This side hangs a sideboard drawer on a fixed wooden runner and slides 225 mm on it; there are three drawers in each sideboard, so 900 a year. Measured back from the drawer front's inner face and up from the piece's own lower edge, the runner is 362 mm long, starts at 0 when closed, is 16 mm high with its top at 65, and stands 9 mm out of an upright whose face is 19 mm outside the drawer's inner width. The front has an 8 degree dovetail socket 8.5 mm deep and 10.3 wide at its floor, open below and with its middle 5 mm outside the drawer's inner width, a 15 mm drawer back stands at 332, a 4 mm bottom lies 7 up, and the case's back is at 375; fully open, the piece presses on the runner's front end with 78 N, and its own rear end lifts against the runner with 23 N.

The piece is its own slide, so it is beech, which wears well, with its runner groove waxed. It is 15 mm thick and leaves 4 mm to the upright.

It is 371 mm long, 24 mm more than the drawer's back needs. With the drawer fully open, 146 mm then stays on the runner instead of 122, which lowers the tipping forces.

The runner groove is 16.8 mm high and 6.2 deep. Its upper wall rides on the runner, with 0.8 mm of play below and 1.2 mm at the floor. The drawer back's housing, 5 mm deep, crosses it on the inner face and leaves a web of 3.8 mm, the thinnest place.

At the front a dovetail tail over the full height of 114 mm slides into the socket. The cuts are all straight, and a router makes them.

The model, in FreeCAD:

```python
"""Left drawer side. x runs back from the shoulder, y up; the inner face lies on z = 0 and the outer below."""

import math

import FreeCAD as App
import Part
from FreeCAD import Vector

FIT, PLY_FIT = 0.2, 0.5  # of a planed board in its groove, and of plywood as it is sold
PLY = 4  # the drawer's bottom
SIDE_T = 15
SIDE_H = 114
SIDE_L = 371
SIDE_GAP = 4
TAIL_T = 10
TAIL_L = 8
TAIL_ANGLE = 8
GROOVE, GROOVE_Z = 5, 7  # for the bottom, above the side's lower edge
DRAWER_L = 332  # inside
RUNNER_T = 9
RUNNER_H = 16
RUNNER_PLAY = 0.8
RUNNER_SIDE_PLAY = 1.2
RUNNER_GROOVE = RUNNER_T - SIDE_GAP + RUNNER_SIDE_PLAY
BOTTOM_LEVEL = GROOVE_Z + (PLY + PLY_FIT) / 2  # the groove's middle, above the lower edge of a side
TAIL_SLOPE = math.tan(math.radians(TAIL_ANGLE))
TAIL_NECK = TAIL_T - 2 * TAIL_L * TAIL_SLOPE
RUNNER_LEVEL = (SIDE_H - RUNNER_PLAY) / 2  # the groove's middle: its upper wall rides on the runner
BACK_HOUSING = DRAWER_L + (SIDE_T + FIT) / 2

tail_points = [
    Vector(-TAIL_L, 0, 0),
    Vector(-TAIL_L, 0, -TAIL_T),
    Vector(0, 0, -(TAIL_T + TAIL_NECK) / 2),
    Vector(0, 0, (TAIL_NECK - TAIL_T) / 2),
]
tail = Part.Face(Part.makePolygon(tail_points + tail_points[:1])).extrude(Vector(0, SIDE_H, 0))
runner_groove = Part.makeBox(
    2 * SIDE_L,
    RUNNER_H + RUNNER_PLAY,
    RUNNER_GROOVE,
    Vector(-SIDE_L, RUNNER_LEVEL - (RUNNER_H + RUNNER_PLAY) / 2, -SIDE_T),
)
bottom_groove = Part.makeBox(
    2 * SIDE_L,
    PLY + PLY_FIT,
    GROOVE,
    Vector(-SIDE_L, BOTTOM_LEVEL - (PLY + PLY_FIT) / 2, -GROOVE),
)
back_housing = Part.makeBox(
    SIDE_T + FIT,
    2 * SIDE_H,
    GROOVE,
    Vector(BACK_HOUSING - (SIDE_T + FIT) / 2, -SIDE_H, -GROOVE),
)

side = Part.makeBox(SIDE_L, SIDE_H, SIDE_T, Vector(0, 0, -SIDE_T))
side = side.fuse(tail).cut(runner_groove).cut(bottom_groove).cut(back_housing)

result = side.removeSplitter()
Part.show(result)
```
